A hinged arm at a wall crawler's back presses a roller toward the steel. Your piece carries the hinge and the spring. Distances are out from the back plate's face and up from the steel.

- Back plate: four M6 threads, 13 mm either side of the middle, 83 and 140 up.
- Hinge pin: 10 m6 x 40, crosswise, 17 out and 45 up. It must stay put; the 20 mm thick arm turns on it.
- Spring: upright, 25 mm across, 67 out, from 57 to 97 up. It pushes up with 1,730 N, and 2,280 N at full swing.
- Stop screw: M10, up through the spring's middle into your thread.
- End of swing: the arm's horn lands 13 out, between 68 and 76 up.

Stay 20 mm off the steel. Salt spray; 120 a year.

The spring tries to bend whatever sits above it, so that shelf decides the piece. I mill the bracket from one block of 6061-T6, 40 mm wide, and anodise it.

The shelf is 18 mm thick. Where its root fillet ends, 2,280 N acts on a 45.5 mm lever: 104 N m over 2,160 mm³, or 48 MPa. The same 18 mm gives the M10 stop screw its thread.

Below, a 20.4 mm slot takes the arm and leaves two cheeks of 9.8 mm. Both are reamed to 9.98 mm, so they grip the pin and only the arm turns. The slot ends 68 mm up. Above it the 13 mm base is whole, and the arm's horn lands there at the end of its swing.

The inner corners have 8.5 mm radii, so one stout cutter can run the whole outline from the side. The lower M6 screws sit behind the spring, so the bracket is screwed on first.

CAD program (build123d, mm):

```python
"""Tail bracket."""

from build123d import *

SIDES = (-1, 1)                                    # left, right
CLEAR = {3: 3.4, 4: 4.5, 5: 5.5, 6: 6.6, 8: 9}
TAIL_PIVOT = (17, 45)
TAIL_LEVER = 50
TAIL_W, TAIL_BASE, TAIL_BOSS, TAIL_TOP, TAIL_SHELF, TAIL_FILLET, TAIL_SLOT_Z = 40, 13, 14, 150, 18, 8.5, 68
TAIL_ARM_T = 20
TAIL_ARM_H = 24
TAIL_PLAY = 0.4
TAIL_PIN = 10
TAIL_ROD = (10, 90)
TAIL_PIN_SEAT = TAIL_PIN - 0.02                    # reamed under size, so that both cheeks grip the m6 pin
TAIL_SPRING = (12.5, 25, 40)
TAIL_SPRING_Y, TAIL_SPRING_Z = TAIL_PIVOT[0] + TAIL_LEVER, TAIL_PIVOT[1] + TAIL_ARM_H / 2
TAIL_SHELF_Z = TAIL_SPRING_Z + TAIL_SPRING[2]
TAIL_SCREWS = [(s * 13, z) for z in (83, 140) for s in SIDES]
HIGH = (Align.CENTER, Align.CENTER, Align.MAX)


def outline(corners, plane=Plane.XY):
    """A sketch through corners (x, y) or (x, y, radius)."""
    with BuildSketch(plane) as sketch:
        points = [c[:2] for c in corners]
        area = sum(a[0] * b[1] - a[1] * b[0] for a, b in zip(points, points[1:] + points[:1]))
        Polygon(*(points if area > 0 else points[::-1]), align=None)
        for x, y, *radius in corners:
            if radius:
                fillet(sketch.vertices().sort_by_distance((x, y, 0))[0], radius[0])
    return sketch.sketch


def facing(at, way):
    """A place on a face whose outward normal is way."""
    return Plane(at, z_dir=way).location


def level(points, z, way=1):
    return [facing((x, y, z), (0, 0, way)) for x, y in points]


def holes(places, d, depth):
    with Locations(*places):
        Cylinder(d / 2, depth, align=HIGH, mode=Mode.SUBTRACT)


def block(x, y, z, mode=Mode.ADD):
    """A box between the limits x, y and z."""
    with Locations((sum(x) / 2, sum(y) / 2, sum(z) / 2)):
        Box(*(abs(b - a) for a, b in (x, y, z)), mode=mode)


def span(size):
    return (-size / 2, size / 2)


def tail_bracket_outline():
    """Seen from the side: x out from the back plate, y up."""
    (x, z), end, top = TAIL_PIVOT, TAIL_SPRING_Y + TAIL_SPRING[1] / 2 + 2, TAIL_SHELF_Z + TAIL_SHELF
    return [(0, z - TAIL_BOSS, 2), (x + TAIL_BOSS, z - TAIL_BOSS, TAIL_BOSS - 1), (x + TAIL_BOSS, z + TAIL_BOSS, TAIL_FILLET), (TAIL_BASE, z + TAIL_BOSS, TAIL_FILLET),
            (TAIL_BASE, TAIL_SHELF_Z, TAIL_FILLET), (end, TAIL_SHELF_Z, 2), (end, top, 2), (TAIL_BASE, top, TAIL_FILLET), (TAIL_BASE, TAIL_TOP, 2), (0, TAIL_TOP)]


def tail_bracket_holes():
    return [facing((0, z, u), (-1, 0, 0)) for u, z in TAIL_SCREWS]


def tail_rod_at(z):
    return [facing((TAIL_SPRING_Y, z, 0), (0, 1, 0))]


with BuildPart() as part:
    extrude(outline(tail_bracket_outline()), TAIL_W / 2, both=True)
    block((0, 2 * TAIL_PIVOT[0]), (0, TAIL_SLOT_Z), span(TAIL_ARM_T + TAIL_PLAY), Mode.SUBTRACT)
    holes(level([TAIL_PIVOT], TAIL_W / 2), TAIL_PIN_SEAT, TAIL_W)
    holes(tail_bracket_holes(), CLEAR[6], TAIL_BASE)
    holes(tail_rod_at(TAIL_SHELF_Z + TAIL_SHELF), TAIL_ROD[0], TAIL_SHELF)

result = part.part
```
